This part closes the underside and rear of a fire robot's sealed hull, which sees 1000 °C outside. 40 a year. Measure from its front lower edge, y rearward and z up.

- It meets the nose plate at y 0. The side plates stand 604 apart inside; their edge runs along z 0 to y 1090, up at 45° to (1220, 130), then upright to z 500, with both corners rounded to 10. The top rim lies on z 500.
- Six posts, welded on at 226 either side of the middle and y 110, 510 and 910, bring 550 N each in a 3 g jolt.
- Two tow lugs sit on the slope, 214 off the middle and 78 down the slope from its upper corner. Each has four M10 bolts, 50 x 72 apart, in weld nuts whose collars need 12.5 holes, and pulls 2100 N.
- In the rear wall, on the middle, go a 22 mm stop button at z 310 and a 12 mm probe at z 220.

The hull has to stay tight, so the fewest seams win. Floor, slope and rear wall are one laser-cut sheet of stainless 304 with two 45° bends. Three separate plates would add two welds, each 604 long.

The sheet is 3 mm thick. The inside bend radius is 7, which gives 10 outside and follows the rounded corners of the side plates, so the weld gap stays even round the bends.

All ten holes are cut in the flat. Eight of 12.5 take the weld nuts' collars, which centre the nuts before welding. The button and the probe get 0.4 of play. The posts need no holes, as they are welded to the upper face, and so the floor itself stays unbroken.

The part in CadQuery (millimetres):

```python
"""Hull floor. The brief's datum, the front lower edge, lies at y -440 and z 200 here."""

import math
import cadquery as cq

SIDES = (1, -1)
BEND_R = {1: 1.5, 1.5: 2, 3: 4, 4: 6, 5: 6}
WELD_NUT = {8: (14, 6.5, 10.5), 10: (17, 8, 12.5)}  # DIN 929: across flats, height, hole for its collar
HULL_X = 305
SIDE_T = 3
WALL_T = 4
FLOOR_T = 3
HULL_REAR, HULL_FLOOR, HULL_TOP, BELLY, SEAM_Y = 780, 200, 700, 130, -440
HULL_IN = HULL_X - SIDE_T
HULL_LINE = [(HULL_REAR - BELLY, HULL_FLOOR), (HULL_REAR, HULL_FLOOR + BELLY), (HULL_REAR, HULL_TOP)]
STOP_AT = (0, 510)
STOP_D = 22
PROBE_AT, PROBE_D = (0, 420), 12  # thermocouple in the rear wall
LUG_X = 214
LUG_DOWN = 78
LUG_BOLTS = [(x, y) for x in (-25, 25) for y in (-36, 36)]


def facing(y):
    """A workplane that looks forward, with (x, z) as its coordinates."""
    return cq.Workplane("XZ", origin=(0, y, 0))


def bends(*corners):
    """Selects the edges across the hull at two corners (y, z)."""
    a, b = [cq.selectors.NearestToPointSelector((0, y, z)) for y, z in corners]
    return a + b


lug_drop = LUG_DOWN * math.sqrt(0.5)
TAIL_SLOPE = cq.Plane(
    origin=(0, HULL_REAR - lug_drop, HULL_FLOOR + BELLY - lug_drop), xDir=(-1, 0, 0), normal=(0, 1, -1)
)  # its lugs let a winch drag the robot back out of the fire
LUG_HOLES = [(s * LUG_X + x, y) for s in SIDES for x, y in LUG_BOLTS]


def make_hull_floor():
    radius = BEND_R[WALL_T] + WALL_T - FLOOR_T
    shift = FLOOR_T * math.tan(math.radians(22.5))  # both bends turn 45 degrees
    inner = [
        (HULL_REAR - BELLY - shift, HULL_FLOOR + FLOOR_T),
        (HULL_REAR - FLOOR_T, HULL_FLOOR + BELLY + shift),
    ]
    return (
        cq.Workplane("YZ")
        .polyline([
            (SEAM_Y, HULL_FLOOR),
            *HULL_LINE,
            (HULL_REAR - FLOOR_T, HULL_TOP),
            *inner[::-1],
            (SEAM_Y, HULL_FLOOR + FLOOR_T),
        ])
        .close()
        .extrude(HULL_IN, both=True)
        .edges(bends(*HULL_LINE[:2]))
        .fillet(radius + FLOOR_T)
        .edges(bends(*inner))
        .fillet(radius)
        .copyWorkplane(facing(HULL_REAR - FLOOR_T))
        .pushPoints([STOP_AT])
        .hole(STOP_D + 0.4, 10)
        .copyWorkplane(facing(HULL_REAR - FLOOR_T))
        .pushPoints([PROBE_AT])
        .hole(PROBE_D + 0.4, 10)
        .copyWorkplane(cq.Workplane(TAIL_SLOPE))
        .pushPoints(LUG_HOLES)
        .hole(WELD_NUT[10][2], 10)
    )


result = make_hull_floor()
```
